- Back and both sides of a rainproof outdoor box for a plug-in electricity meter. 60,000 a year.
- Datum: middle of the bottom end, on the back's rear face; x across, y up, z away from the wall.
- Bottom wall: 327 mm wide, between the sides at y 0. Conduit locknuts 108 mm across sit on it at x ±107.
- Top cap: underside at y 506.5. Its 1.5 mm rear flange laps behind the back from y 488.
- Cover: rests on the sides at z 127, its skirts 333 mm apart inside.
- Interior: four M6 studs at x ±68, y 227 and 253, which also earth the box.
- Meter: 450 N towards the wall going in, then 334 N shared between x ±80.5, y 240.
- Conduits up to trade size 2-1/2 (75.4 mm hole) enter through either side, or the back below y 140.
- Everything but the mounting points stays 3.2 mm off the house wall. Rain, -30 to 55 °C.

A folded U suits this box better than a deep-drawn shell. The outer locknuts reach 107 + 54 = 161 mm from the centre and the sides' inner faces stand at 163.5, so a drawn corner radius has no room.

The sheet is 1.5 mm galvanised DX51D, formed in press dies that 60,000 a year pays for, then folded. Powder coat follows welding, with the earthing faces masked.

- **Top tabs:** each side turns in 16 mm, giving the cap a face to be spot welded to.
- **Wall bosses:** six, 4.5 mm high, with 7 mm holes. Behind the cap's flange only 4.5 - 1.5 = 3.0 mm remains, which misses the 3.2. They need to be at least 4.7 high.
- **Middle bosses:** at x ±96, y 240, they stand 15.5 mm outboard of the meter's load, so the push has a short way to the wall. The back's give must be tested.
- **Knockouts:** sheared 1 mm through the 1.5, so they stay shut until struck. Each side has a 2-1/2; the back has a 2-1/2, a 2 and a 1-1/2.

The model, in OpenSCAD:

```openscad
// Body.

$fn = 96;
eps = 0.01;

T = 1.5;                              // sheet
R = 1.5;                              // inner bend radius
BEND = T + R;
WIDTH = 330;
HEIGHT = 508;
DEPTH = 127;
METER_Y = 240;
BOSS_D = 14;                          // bosses hold the back off the wall
BOSS_H = 4.5;
BOSS_HOLE = 7;
BOSSES = [for (s = [-1, 1], p = [[140, 40], [96, METER_Y], [140, HEIGHT - 40]]) [s * p[0], p[1]]];      // the middle pair takes the meter's push and pull
LAP = 16;                             // spot-weld flanges and the sides' top tabs
TAB_FROM = 8;
TAB_TO = DEPTH - 6;
BODY_L = HEIGHT - T - BEND;
M6 = 6;
KNOCKOUTS = [91.3, 75.4, 62.7, 50.4, 44];
KO_Z = 58.5;
SIDE_KO = KNOCKOUTS[1];               // one in each side
SIDE_KO_Y = 66;
KO_STEP = 1;
BACK_KOS = [[0, KNOCKOUTS[1]], [85, KNOCKOUTS[2]], [-85, KNOCKOUTS[3]]];     // three sizes side by side in the back
STUDS = [for (x = [-68, 68], y = [-13, 13]) [x, y]];

function arc(c, r, from) =
    [for (i = [0 : $fn / 4]) let (a = from + i * 360 / $fn) c + r * [cos(a), sin(a)]];

// Rectangle standing on y = 0, its two lower corners rounded.
module trough(w, h, r) {
    polygon(concat(
        [[w / 2, h], [-w / 2, h]],
        arc([-w / 2 + r, r], r, 180),
        arc([w / 2 - r, r], r, 270)
    ));
}

// Section of a bent sheet, open at the top.
module bent(h) {
    difference() {
        trough(WIDTH, h, BEND);
        translate([0, T]) trough(WIDTH - 2 * T, h, R);
    }
}

module emboss(d, h) {
    translate([0, 0, -h])
        cylinder(r1 = d / 2, r2 = d / 2 + h + eps, h = h + eps);
}

module half_shear(d, h) {
    translate([0, 0, -h])
        cylinder(d = d, h = h + eps, $fn = 192);
}

// Everything pressed out of the sheet, z above its outer face.
module pressed(z = 0) {
    for (p = BOSSES)
        translate([p[0], p[1], z]) emboss(BOSS_D, BOSS_H);
    for (s = [-1, 1])
        translate([s * WIDTH / 2, SIDE_KO_Y, KO_Z])
            rotate([0, -90 * s, 0])
                translate([0, 0, z]) half_shear(SIDE_KO, KO_STEP);
    for (k = BACK_KOS)
        translate([k[0], SIDE_KO_Y, z]) half_shear(k[1], KO_STEP);
}

module tabs() {
    inside = WIDTH - 2 * LAP;
    translate([0, HEIGHT - T, TAB_FROM])
        linear_extrude(TAB_TO - TAB_FROM)
            mirror([0, 1])
                difference() {
                    bent(BEND + T);
                    translate([-inside / 2, -1]) square([inside, BEND + T + 2]);
                }
}

difference() {
    union() {
        translate([0, BODY_L, 0])
            rotate([90, 0, 0])
                linear_extrude(BODY_L) bent(DEPTH);
        tabs();
        pressed();
    }
    pressed(T);
    for (p = BOSSES)
        translate([p[0], p[1], -BOSS_H - 1])
            cylinder(d = BOSS_HOLE, h = BOSS_H + T + 2);
    for (p = STUDS)
        translate([p[0], METER_Y + p[1], -1])
            cylinder(d = M6, h = T + 2);
}
```
